A camera mast slides up and down through the open top of a steel column on a fire robot. Keep grit, soot and ice from falling in beside it.

The column is 100 x 200 mm outside with 12 mm corners. The mast is an anodised aluminium tube, 60 x 100 mm with 4 mm corners, and its axis lies 30 mm behind the column's. Being an extrusion, it strays by a few tenths. It travels 500 mm at 20 mm/s and must not be scratched or jam between -20 and 40 °C. A collar fits over the column's top and presses your part down on it; the collar's own opening is 68 x 108 mm. Quantity: 200 a year.

A rubber lip would seal better, but ice could freeze it to the tube. I choose a stiff plate with a close opening that scrapes instead. Acetal slides on anodised aluminium without scratching it and takes up little water. It is laser-cut from 6 mm sheet in one step.

The outline is the column's own, 100 x 200 mm with 12 mm corners, so the collar traps it without screws.

The opening is 61.2 x 101.2 mm with 4 mm corners, which leaves 0.6 mm on each side of the mast. Frost sets that gap. Cooled by 40 K, acetal shrinks by 101.2 × 0.00011 × 40 = 0.45 mm across the long side, while the tube shrinks by 0.1 mm. About 0.4 mm a side then remains for the extrusion's tolerance.

The plate reaches 3.4 mm inside the collar's opening all round, so its edge does the scraping. Fine dust and some water still pass.

CAD program (CadQuery, mm):

```python
"""Mast wiper."""

import cadquery as cq

COLUMN_Y = -220
COLUMN_W = 100
COLUMN_L = 200
COLUMN_R = 12
MAST_Y = -250
MAST_W = 60
MAST_L = 100
WIPER_T = 6
MAST_PLAY = 0.6  # a side: the extruded tube strays, and acetal shrinks in frost


def plate(length, width, radius):
    return (
        cq.Workplane("XY")
        .rect(length, width)
        .extrude(WIPER_T)
        .edges("|Z")
        .fillet(radius)
    )


mast = plate(MAST_W + 2 * MAST_PLAY, MAST_L + 2 * MAST_PLAY, 4)

result = plate(COLUMN_W, COLUMN_L, COLUMN_R).cut(mast.translate((0, MAST_Y - COLUMN_Y, 0)))
```
